A robot's balancing cylinder swings on a fixed pin. Something must keep its roller bearing from walking off the pin's free end.

- Pin: 50 mm, with a collar of 60.3 mm behind the bearing. From that collar to the pin's end is 39.8 mm. An M12 thread runs down its middle, 33 mm deep.
- Bearing: 50 × 80 × 40 mm, its inner ring against the collar.
- The inner ring must be clamped, not just kept from coming off, as the arm swings in every cycle.
- The main pull of 38 kN acts across the pin. Only small side forces act along it.
- Must come off with one tool, for a change of bearing.
- Factory air; 2,000 a year.

The bearing is 40 mm wide and its seat 39.8, so the inner ring stands 0.2 mm proud of the pin. A flat disc under one M12 screw therefore meets the ring first and clamps it against the collar.

The disc is 60.3 mm across, as wide as the collar, so the ring is held alike from both sides. It is 6 mm thick, with a 13.5 mm hole for the screw. An M12×35 then reaches 29 mm into the pin, within its 33 mm of thread.

There is nothing to centre: the screw places the disc well enough. I turn and drill it from C45 bar and paint it. It has no steps or recesses, so it can't be put on the wrong way round.

The part in FreeCAD (millimetres):

```python
"""Retainer."""

import FreeCAD as App
import Part
from FreeCAD import Vector

LEAD_IN = 0.6
OUTSIDE, BORE, HEIGHT = 60.325, 13.5, 6

piece = Part.makeCylinder(OUTSIDE / 2, HEIGHT).cut(Part.makeCylinder(BORE / 2, HEIGHT + 2, Vector(0, 0, -1)))

# a lead-in on both ends of the outside and of the bore
rims = [e for e in piece.Edges if isinstance(e.Curve, Part.Circle)]
result = piece.makeChamfer(LEAD_IN, rims)
Part.show(result)
```
